The outer side plate of a track unit hangs off the inner one. We need the main link between them, stiff against up and down loads. One per side, 10 a year.

The plates' facing sides are 133 mm apart. Both have three 6.6 mm holes in a vertical row, at heights of 177, 212 and 247 mm above the ground, and screws come in from outside both plates. Along the outer plate's inside runs a stiffening bar whose lower edge is at 255 mm. Below, a wheel reaches up to 130 mm. Fore and aft there is ample room.

In a bump the outer plate pushes up or down with 1.2 kN. Assume this link takes it all. Mud and water get in everywhere here.

Loaded up and down over 133 mm, the link sees 160 Nm, so it should be tall and can be narrow. A 90 x 12 mm flat bar in aluminium 6061 has 16,200 mm³ that way, which gives 10 MPa.

The joint matters more. Pushed down, the link pivots on its lower edge and the top screw takes about 1.4 kN. Pushed up, it pivots on its top edge, which is nearer the screws, and the bottom one takes about 1.6 kN. Both are easy for an M6 in a thread 16 mm deep. The 12 mm thickness leaves 3 mm of metal on each side of the thread.

The bar is sawn to 133 mm and tapped three times in each end; its stock faces stay as they are. The holes sit 3 mm above centre, so that the top edge stays 1 mm under the stiffening bar while the lower edge reaches further down for leverage. It is anodised against the wet.

The part in build123d (millimetres):

```python
"""Cross web. y points up, and y = 0 is 209 above the ground; z = 0 bears on the inner plate, and z points to the outer one."""

import math
from functools import cache
from build123d import *

PITCH = {3: 0.5, 4: 0.7, 5: 0.8, 6: 1, 8: 1.25, 10: 1.5, 12: 1.75}
CORE = {4: 3.3, 5: 4.2, 6: 5, 8: 6.8, 10: 8.5, 12: 10.2}
SHEET = 2
INNER_T = 5
HALF = 280
INNER_OUT, OUTER_OUT = HALF - SHEET, 416
INNER_FACE = INNER_OUT + INNER_T
PLATE_GAP = OUTER_OUT - INNER_FACE
WEB_SCREWS_Z, WEB, WEB_Z = (247, 212, 177), (90, 12), 209
SPACER_TAP = 16
UP = (0, 0, 1)
DOWN = (0, 0, -1)
BASE = (Align.CENTER, Align.CENTER, Align.MIN)


def tan(angle):
    return math.tan(math.radians(angle))


def outline(*points, mode=Mode.ADD):
    """A polygon in the open sketch; a third number rounds that corner."""
    with BuildSketch() as shape:
        with BuildLine():
            Polyline(*[p[:2] for p in points], close=True)
        make_face()
        for x, y, radius in (p for p in points if len(p) == 3):
            fillet(shape.vertices().sort_by_distance((x, y, 0))[0], radius)
    face = shape.face()
    add(face if face.normal_at().Z > 0 else -face, mode=mode)


def turned(*points, mode=Mode.ADD):
    """A body of revolution about z from (radius, z); a third number chamfers that corner."""
    with BuildSketch() as section:
        outline(*[p[:2] for p in points])
        for r, z, size in (p for p in points if len(p) == 3):
            chamfer(section.vertices().sort_by_distance((r, z, 0))[0], size)
    revolve(Plane.XZ * section.sketch, Axis.Z, mode=mode)


def drill_depth(size, depth):
    return depth + math.ceil(3 * PITCH[size])


@cache
def blind_thread(size, depth):
    """The room of a tapped blind hole below z = 0."""
    core, deep = CORE[size] / 2, drill_depth(size, depth)
    with BuildPart() as room:
        turned((0, 0), (size / 2, 0), (size / 2, -depth), (core, -depth), (core, -deep), (0, -deep - core / tan(59)))
    return room.part


def tapped(size, depth, points, way=UP):
    """Blind tapped holes that open toward way."""
    with Locations(*[Plane(p, z_dir=way) for p in points]):
        add(blind_thread(size, depth), mode=Mode.SUBTRACT)


@cache
def make_cross_web():
    with BuildPart() as web:
        Box(WEB[1], WEB[0], PLATE_GAP, align=BASE)
        for z, way in ((0, DOWN), (PLATE_GAP, UP)):
            tapped(6, SPACER_TAP, [(0, at - WEB_Z, z) for at in WEB_SCREWS_Z], way)
    return web.part


result = make_cross_web()
```
